Three clamps hold each 10 kV porcelain bushing down on a transformer's cover, outdoors. Their colour also tells the phase. We need 1500 a year in red, and 4500 with the other two phases.

Origin: the axis of the clamp's M10 stud, at the cover's top. The stud is 55 high and has a weld collar 11.5 across and 3 high at its foot. The porcelain's flange is 96 across. Its edge lies 13.5 from the stud, with a rounding of 3, and its top is 30 up. Further in, a cone rises from the flange 24.5 from the stud. A porcelain shed, its underside 69 up, reaches out to 7.5 from the stud. A washer 20 across and 2 thick and a nut of 8.4 must fit on the stud.

Squeezing the gasket takes about 2.7 kN at each clamp. Porcelain chips, so only the flange's top may be touched.

The clamp is a short lever: its nose presses on the flange, its heel stands on the cover, and the stud pulls between them. At 4500 a year a permanent mould pays, and A356 casts well and stands the weather. The paint gives the phase colour.

The nose reaches 22 from the stud. That laps the flange by 8.5 and stops 2.5 short of the cone. It is 12 thick and 36 wide; 2.7 kN acting about 8 from its root gives about 25 MPa. The body stays 2 or more from the flange's edge.

Only the heel, from 9 outward, touches the cover. The rest of the underside is 4 higher and clears the weld collar. At 42 high the clamp leaves 13 of stud for washer and nut, and its flat top just takes the washer.

The mould parts level with the nose's underside, with 2° of draft both ways. The stud hole is cored, 11 at its narrowest, and needs no drilling.

CAD program (CadQuery, mm):

```python
"""Red claw. Its heel stands on the cover and its nose, toward -x, on the porcelain's flange. The die parts under the nose."""

from math import radians, tan
import cadquery as cq

CLEAR = {3: 3.4, 5: 5.5, 6: 6.6, 8: 9, 10: 11, 12: 13.5, 16: 17.5, 20: 22}  # ISO 273
CHAMFER = 1.5
DRAFT = 1
CAST_DRAFT = 2
SEAT_SEAL_GAP = 4
HV_STUD_CIRCLE = 123
HV_FLANGE_D, HV_FLANGE_H = 96, 26
CLAW_W = 36
CLAW_H = 42
CLAW_NOSE = 22
CLAW_NOSE_R, CLAW_CROWN_R = 9, 7
CLAW_HEEL_X, CLAW_HEEL_H, CLAW_PLAY, CLAW_FILLET = 9, 4, 2, 3
CLAW_LEDGE = SEAT_SEAL_GAP + HV_FLANGE_H


def lean(height, angle=DRAFT):
    """How far a drafted wall leans in over this height."""
    return height * tan(radians(angle))


r, throat, crown, hole = CLAW_W / 2, (HV_STUD_CIRCLE - HV_FLANGE_D) / 2 - CLAW_PLAY, CLAW_H - CLAW_LEDGE, CLEAR[10] / 2
plan = (
    cq.Workplane("XY", origin=(0, 0, CLAW_LEDGE))
    .moveTo(0, r)
    .lineTo(CLAW_NOSE_R - CLAW_NOSE, r)
    .tangentArcPoint((-CLAW_NOSE, r - CLAW_NOSE_R), relative=False)
    .lineTo(-CLAW_NOSE, CLAW_NOSE_R - r)
    .tangentArcPoint((CLAW_NOSE_R - CLAW_NOSE, -r), relative=False)
    .lineTo(0, -r)
    .threePointArc((r, 0), (0, r))
    .close()
)
part = plan.extrude(crown, taper=CAST_DRAFT).faces(">Z").edges().fillet(CLAW_CROWN_R)
part = part.union(plan.toPending().extrude(-CLAW_LEDGE, taper=CAST_DRAFT))

heel = [(-CLAW_NOSE, 0), (CLAW_HEEL_X, 0), (CLAW_HEEL_X - CLAW_HEEL_H / 2, CLAW_HEEL_H)]
under_nose = [(lean(CLAW_LEDGE, CAST_DRAFT) - throat, CLAW_HEEL_H), (-throat, CLAW_LEDGE), (-CLAW_NOSE, CLAW_LEDGE)]
undercut = cq.Workplane("XZ", origin=(0, r, 0)).polyline(heel + under_nose).close().extrude(CLAW_W)
for (x, z), radius in ((heel[2], CLAW_FILLET), (under_nose[0], CHAMFER), (under_nose[1], CLAW_FILLET)):
    undercut = undercut.edges(cq.selectors.NearestToPointSelector((x, 0, z))).fillet(radius)
part = part.cut(undercut)

cored = [(0, 0), (hole + lean(CLAW_LEDGE, CAST_DRAFT), 0), (hole, CLAW_LEDGE), (hole + lean(crown, CAST_DRAFT), CLAW_H), (0, CLAW_H)]
part = part.cut(cq.Workplane("XZ").polyline(cored).close().revolve(360, (0, 0, 0), (0, 1, 0)))

result = part
```
